Two hand holes in a robot, one in the base and one in the upper arm, have the same flat steel lid. Under each lid we want a seal against dust and splashed water that a fitter can't overtighten.

The lid rests on machined metal. In that metal lies a flat recess 62 by 140 mm, 2 mm deep, with 8 mm corners; take its centre as datum. The opening inside it is 44 by 128 mm. Only four M4 screws hold the lid down, 148 mm apart lengthwise, so the seal should push back softly. The base's lid comes off whenever a backup battery is changed.

We need 600 a year.

As the lid stops on metal, the recess alone decides the squeeze. Solid rubber would push back hard on a lid with so few screws, so I use closed-cell foam: soft, and tight to splashes.

It is 3 mm thick and is pressed down by a third, to 2 mm, however hard the screws are turned.

The outline is 61 by 139 mm with 8 mm corners. That is half a millimetre smaller than the recess on every side, so it drops in without buckling. The ring is 8.5 mm wide along the sides and 7.5 mm at the ends, where it overhangs the opening by 2 mm.

It has no screw holes, since the screws pass outside the recess. It is cut from sheet by laser and needs no tool.

The part in build123d (millimetres):

```python
"""Lid gasket."""

import math
from functools import cache
from typing import NamedTuple
from build123d import *

LEAD_IN = 0.5
FLIP = Rot(180, 0, 0)


def up(z):
    return Pos(0, 0, z)


class Bore(NamedTuple):
    """Round steps (diameter, depth) under a seat. A step of no depth is a facing; the diameters in fits locate something."""
    seat: Location
    steps: tuple
    fits: tuple = ()
    island: float = 0  # the radius of what a facing leaves in the middle


class Flat(NamedTuple):
    """A machined face, or the floor of a pocket, within a rounded rectangle. root: the fillet at its walls."""
    seat: Location
    length: float
    width: float
    corner: float = 1
    rise: float = 8
    root: float = 0


LID_WINDOW = (44, 128)
LID_RECESS = (62, 140, 8)
FOAM = 3


def outline(points, plane=Plane.XY):
    """A closed sketch through (u, v) or (u, v, corner radius)."""
    with BuildSketch() as sketch:
        area = sum(a[0] * b[1] - b[0] * a[1] for a, b in zip(points, [*points[1:], points[0]]))
        Polygon(*[p[:2] for p in (points if area > 0 else points[::-1])], align=None)
        for u, v, r in (p for p in points if len(p) > 2):
            fillet(sketch.vertices().sort_by_distance((u, v, 0))[0], r)
    return plane * sketch.sketch


def section(points):
    """Half a section (r, z) of a round piece."""
    return outline(points, Plane.XZ)


def spun(points, seat=Location()):
    with BuildPart() as part:
        revolve(section(points), Axis.Z)
    return seat * part.part


def rounded_box(seat, length, width, corner, high, taper=0, edge=0):
    with BuildPart() as part:
        with BuildSketch():
            RectangleRounded(length, width, corner)
        extrude(amount=high, taper=taper)
        if edge:
            fillet(part.edges().group_by(Axis.Z)[-1], edge)
    return seat * part.part


def cutters(feature):
    """The room that a machined feature takes out of a piece."""
    if isinstance(feature, Flat):
        return [rounded_box(feature.seat * up(feature.rise) * FLIP, feature.length, feature.width, feature.corner, feature.rise, edge=feature.root)]
    if isinstance(feature, Bore):
        line, top = [(feature.island, 8)], -8
        for d, depth in feature.steps:
            line += [(d / 2 + LEAD_IN, -top), (d / 2, -top - LEAD_IN)] if d in feature.fits else [(d / 2, -top)]
            line, top = line + [(d / 2, -depth)], depth
        return [spun(line + [(feature.island, -top)], feature.seat)]
    r, core = feature.d / 2, (feature.d - feature.pitch - 0.2 * (0 < feature.reamed < feature.depth)) / 2
    line = [(0, 3), (feature.seat[0] / 2, 3), (feature.seat[0] / 2, -feature.seat[1]), (r, -feature.seat[1])] if feature.seat else [(0, 0.5), (r, 0.5)]
    if 0 < (sized := feature.thread or feature.reamed) < feature.depth:
        line += [(r, -sized), (core, -sized)]
    hole = spun(line + [(core, -feature.depth), (0, -feature.depth - core / math.tan(math.radians(feature.point / 2)))])
    return [place * hole for place in feature.places]


def machined(blank, features, rooms=()):
    """A blank with its cored rooms, then its faces, bores and holes."""
    with BuildPart() as part:
        add(blank)
        for room in rooms:
            add(room, mode=Mode.SUBTRACT)
        for feature in features.values():
            add(cutters(feature), mode=Mode.SUBTRACT)
    return part.part


def plate(shape, thick, holes=(), windows=(), features=None):
    """A flat piece: its outline, holes as (diameter, centres), other windows, and what is tapped after cutting."""
    with BuildPart() as part:
        with BuildSketch():
            add(shape)
            for d, centres in holes:
                with Locations(*centres):
                    Circle(d / 2, mode=Mode.SUBTRACT)
            for window in windows:
                add(window, mode=Mode.SUBTRACT)
        extrude(amount=thick)
    return machined(part.part, features) if features else part.part


@cache
def make_lid_gasket():
    return plate(RectangleRounded(LID_RECESS[0] - 1, LID_RECESS[1] - 1, LID_RECESS[2]), FOAM, windows=[RectangleRounded(LID_WINDOW[0], LID_WINDOW[1] - 4, 8)])


result = make_lid_gasket()
```
